Design the front end of a small air cylinder, 10,000 a year, for a bar-turning shop. It ties the tube to a machine bracket and guides the rod. Datum: the bracket's rear face; plus is rearward.

- Bracket: 2.3 mm plate, 16 mm hole. Nut: 5/8-18 UNF, 7.9 mm thick, 20 Nm. Stay behind −12.7, where the rod's spanner flats begin.
- Rod: 7.92 mm, in a bought bush 9.58 outside, 12.7 long, pressed from the rear.
- Tube: bore 27.02, outside 28.6, front end at +9. A bead, 0.8 deep inside with 60° flanks and a 1.3 crest, is rolled in at +12.5.
- Spring: 15.6 outside, seats at +3.5.
- Piston: its rubber stop ring, 25.5 outside, lands at +19.9; a 19.4 boss projects 1.2 further forward.

The spring chamber must breathe to the open air. Air pressure pulls the tube rearward with up to 975 N. Coolant mist; keep it light.

The head needs low mass, true bores and resistance to mist, so I turn it from 6061-T6 bar and anodise it. The 26.96 mm spigot and the bush seat are cut in one chucking, which keeps rod and tube in line.

The seat is 9.53 mm, for a 0.05 mm press. A 1 mm lip with an 8.2 mm hole stops the bush at the front.

A 15.85 mm pilot centres the nose in the bracket. Behind the thread a 14 mm relief is the weakest ring: π/4 × (14² − 9.53²) = 83 mm². The nut's 20 Nm puts 20 / (0.2 × 0.0159) = 6,300 N on it, or 76 MPa, and the air adds 12 MPa.

Inside, a 16.5 mm pocket takes the spring. A recess 20 mm across and 3 mm deep clears the piston's boss by 1.8 mm and leaves a flat ring for the stop.

The 2 mm vent sits at +6, ahead of the tube and just behind the pocket's floor.

CAD program (CadQuery, mm):

```python
"""Front head. Threaded nose, flange and spigot; z = 0 is the mounting shoulder."""

from math import radians, tan
import cadquery as cq

INCH = 25.4
BODY_D, BODY_L = 1.125 * INCH, 100.5
BORE = 27.02  # 1-1/16 in, as polished
WALL = (BODY_D - BORE) / 2
STROKE = 1.5 * INCH
HEAD_L, CAP_L, END_CHAMFER = 9, 6.5, 1.1  # head and cap outside the tube
SPIGOT_D = BORE - 0.06  # slides into the tube once anodised
LEAD_L, LEAD = 1.2, 0.4  # lead-in on each spigot, for the bush and for the spring
BEAD_Z = 3.5  # the tube runs on past the bead and butts flush on its shoulder
BEAD_DEPTH, BEAD_FLANK, WHEEL_TIP = 0.8, 60, 0.4  # the bead's corner radii are left off
ROLL_FLOOR = WHEEL_TIP + 2 * WALL * tan(radians(BEAD_FLANK / 2))  # the groove lies one wall off the wheel
NOSE_D = 0.625 * INCH
NOSE_L = 0.5 * INCH
NOSE_CHAMFER = 1
PILOT_D, PILOT_L = 15.85, 1.5  # centres the head in the bracket
NOSE_RELIEF_D, NOSE_RELIEF_W = 14, 2.2
LIP_D, LIP_L = 8.2, 1  # keeps the bush from coming out at the front
VENT_D, VENT_Y = 2, 6  # breather on the underside, which is +Y here
POCKET_D, POCKET_Y = 16.5, 3.5  # spring pocket, and its floor behind the shoulder
CAP_SPIGOT = 12
PISTON_L = 20
BUSH_SEAT_D = 9.53
SEAT_DRILL, SEAT_RUN_OUT = 9.4, 0.5  # the seat is reamed to this much short of the lip
BUMPER_T = 2
RECESS_D, RECESS_DEPTH = 20, 3  # room for the piston's bosses in head and cap
BUSH_Y = LIP_L + SEAT_RUN_OUT - NOSE_L
CAP_Y = BODY_L - CAP_L
CAP_FACE_Y = CAP_Y - CAP_SPIGOT
PISTON_Y = CAP_FACE_Y - BUMPER_T - PISTON_L
HEAD_FACE_Y = PISTON_Y - BUMPER_T - STROKE
HEAD_SPIGOT = HEAD_FACE_Y - HEAD_L


def bead(r, floor):
    """Half section (r, z) of a bead or its groove, sunk from radius r; z = 0 is the tube's end."""
    half = floor / 2 + BEAD_DEPTH / tan(radians(BEAD_FLANK))
    return [(r, BEAD_Z - half), (r - BEAD_DEPTH, BEAD_Z - floor / 2), (r - BEAD_DEPTH, BEAD_Z + floor / 2), (r, BEAD_Z + half)]


def spigot(length):
    """Half section (r, z) of a spigot from the tube's shoulder on: seat, lead-in, face."""
    return [(BODY_D / 2, 0), (SPIGOT_D / 2, 0), (SPIGOT_D / 2, length - LEAD_L), (SPIGOT_D / 2 - LEAD, length), (0, length)]


def turned(points):
    """Solid turned about the z axis from a half section (r, z)."""
    return cq.Workplane("XZ").polyline(points).close().revolve(360, (0, 0, 0), (0, 1, 0))


relief_z = -PILOT_L - NOSE_RELIEF_W
body = turned([
    (0, -NOSE_L), (NOSE_D / 2 - NOSE_CHAMFER, -NOSE_L), (NOSE_D / 2, NOSE_CHAMFER - NOSE_L),
    (NOSE_D / 2, relief_z), (NOSE_RELIEF_D / 2, relief_z), (NOSE_RELIEF_D / 2, -PILOT_L),
    (PILOT_D / 2, -PILOT_L), (PILOT_D / 2, 0), (BODY_D / 2 - END_CHAMFER, 0), (BODY_D / 2, END_CHAMFER),
    *[(r, HEAD_L + z) for r, z in spigot(HEAD_SPIGOT)],
])
groove = turned([(r, HEAD_L + z) for r, z in bead(BORE / 2, ROLL_FLOOR)])

# lip, drilled seat, reamed seat, spring pocket and recess, from the front to the back
lip_z = LIP_L - NOSE_L
mouth = HEAD_FACE_Y - RECESS_DEPTH
bore = turned([
    (0, -NOSE_L), (LIP_D / 2, -NOSE_L), (LIP_D / 2, lip_z),
    (SEAT_DRILL / 2, lip_z), (SEAT_DRILL / 2, BUSH_Y),
    (BUSH_SEAT_D / 2, BUSH_Y), (BUSH_SEAT_D / 2, POCKET_Y - LEAD_L), (BUSH_SEAT_D / 2 + LEAD, POCKET_Y),
    (POCKET_D / 2, POCKET_Y), (POCKET_D / 2, mouth - LEAD_L), (POCKET_D / 2 + LEAD, mouth),
    (RECESS_D / 2, mouth), (RECESS_D / 2, HEAD_FACE_Y), (0, HEAD_FACE_Y),
])
vent = cq.Workplane("XZ").center(0, VENT_Y).circle(VENT_D / 2).extrude(-BODY_D)

result = body.cut(groove).cut(bore).cut(vent)
```
